An incubator stands with its back to a wall, and a fitting at each upper rear corner must hold it 30 mm off, so that its vents can breathe, and give a 25 mm strap from the wall something to hold. Each fitting lies on the flat rear cover and is held by two 4.2 mm screws, 68 mm apart on an upright line 14 mm in from the cabinet's side. A person leaning on the cabinet may pull with 250 N, or 125 N on each of the two; at 2,000 cabinets a year that makes 4,000 fittings.

One bent strip can be both spacer and loop. I fold a 20 mm wide strip into a hat: two ears on the cover, two legs, and a bridge whose outer face stands 30 mm off and meets the wall. The opening behind the bridge is 40 mm high and 28 mm deep, so a 25 mm strap threads through easily.

The pull bends the bridge. Taken as a beam between legs 42 mm apart, it sees 125 x 42 / 4 / (20 x 2² / 6) = 98 MPa at 2 mm thickness, well under the 200 MPa or so at which such steel yields. At 1 mm it would see four times as much and bend.

The width of 20 mm keeps the strip 4 mm inside the cabinet's edge. Each ear has a 4.5 mm hole, 34 mm from the middle. The strip is galvanised steel, laser cut and folded, and then tumbled so that its edges don't cut the strap.

CAD program (CadQuery, mm):

```python
"""Wall hook."""

import cadquery as cq

STRAP = 2
HOOK_SPAN = 44
HOOK_OUT = 30
HOOK_SCREWS = 34
CLEAR = 4.5

z, end = HOOK_SPAN / 2, HOOK_SCREWS + 8
face = [(STRAP, -end), (STRAP, -z), (HOOK_OUT, -z), (HOOK_OUT, z), (STRAP, z), (STRAP, end)]
other = [
    (0, -end),
    (0, -z + STRAP),
    (HOOK_OUT - STRAP, -z + STRAP),
    (HOOK_OUT - STRAP, z - STRAP),
    (0, z - STRAP),
    (0, end),
]

inside = cq.selectors.BoxSelector((-1, 1, -z - 1), (1, HOOK_OUT - 1, z + 1))
outside = cq.selectors.BoxSelector((-1, -1, -z - 1), (1, 1, z + 1)) + cq.selectors.BoxSelector(
    (-1, HOOK_OUT - 1, -z - 1), (1, HOOK_OUT + 1, z + 1)
)

strip = (
    cq.Workplane("YZ")
    .polyline(face + other[::-1])
    .close()
    .extrude(10, both=True)
    .edges("|X")
    .edges(inside)
    .fillet(STRAP)
    .edges("|X")
    .edges(outside)
    .fillet(2 * STRAP)
)

screws = (
    cq.Workplane("XZ")
    .pushPoints([(0, -HOOK_SCREWS), (0, HOOK_SCREWS)])
    .circle(CLEAR / 2)
    .extrude(6, both=True)
)

result = strip.cut(screws)
```
